The motor of each spray head on our drone has a step in its round case: 50 mm across for the top 11 mm, then 56 mm below. Spray residue collects on that ledge. The head also spins a toothed disc at 12,000 rpm, and people walking up to the machine should notice it.

Design a piece that fills the step and is easy to see. The ledge is the datum, and the piece may rise to the top of the 50 mm part but no higher. It carries no load apart from vibration. Bright sun, pesticide and a hose-down every day. The motor case is sealed and mustn't be drilled. 40,000 a year.

Nothing loads this piece, so it is a plain ring, bonded on because the case can't be drilled. I mould it in orange ASA: the colour runs right through, and ASA stands up to sunlight.

The ring is 10 mm high and stays 1 mm below the top of the step. Its bore is 50.5 mm at the ledge and 50.3 mm at the top. A moulded bore of this size can vary by about 0.2 mm either way, so with only 0.1 mm over the 50 mm case some rings wouldn't go on. With 0.3 mm even the smallest slips over the case, and there is a thin gap for adhesive.

Outside it is 57 mm at the ledge, half a millimetre proud of the case below, and 56.7 mm at the foot of the sloping top. The slight taper inside and out lets it leave a two-part mould. The wall is about 3.2 mm up to the slope, and thins from there to an edge at the bore.

The top slopes down and outward at 45°, from 10 mm high beside the bore to 6.8 mm at the outside. A flat top would be a new ledge about 3.2 mm wide, where the old one was 3 mm, and residue would collect on it just the same. The same two-part mould forms the slope.

The model, in build123d:

```python
"""Atomizer collar."""

from build123d import *

def outline(points, r=0):
    """A sketch through (x, y) or (x, y, corner radius)."""
    with BuildSketch() as sketch:
        area = sum(p[0] * q[1] - q[0] * p[1] for p, q in zip(points, [*points[1:], points[0]]))
        Polygon(*[p[:2] for p in (points if area > 0 else points[::-1])], align=None)
        for p in points:
            if radius := p[2] if len(p) > 2 else r:
                fillet(sketch.vertices().sort_by_distance((p[0], p[1], 0))[0], radius)
    return sketch.sketch.face()


def spun(profile, at=Plane.XY):
    """A solid of revolution about z from (r, z) or (r, z, corner radius)."""
    return at * Solid.revolve(Plane.XZ * outline(profile), 360, Axis.Z).rotate(Axis.Z, 11)


def turn(profile, at=Plane.XY, mode=Mode.ADD):
    add(spun(profile, at), mode=mode)


with BuildPart() as collar:
    # The top slopes outward, so that no residue collects on it
    turn([(25.25, 0), (28.5, 0), (28.35, 6.8), (25.15, 10)])

result = collar.part
```
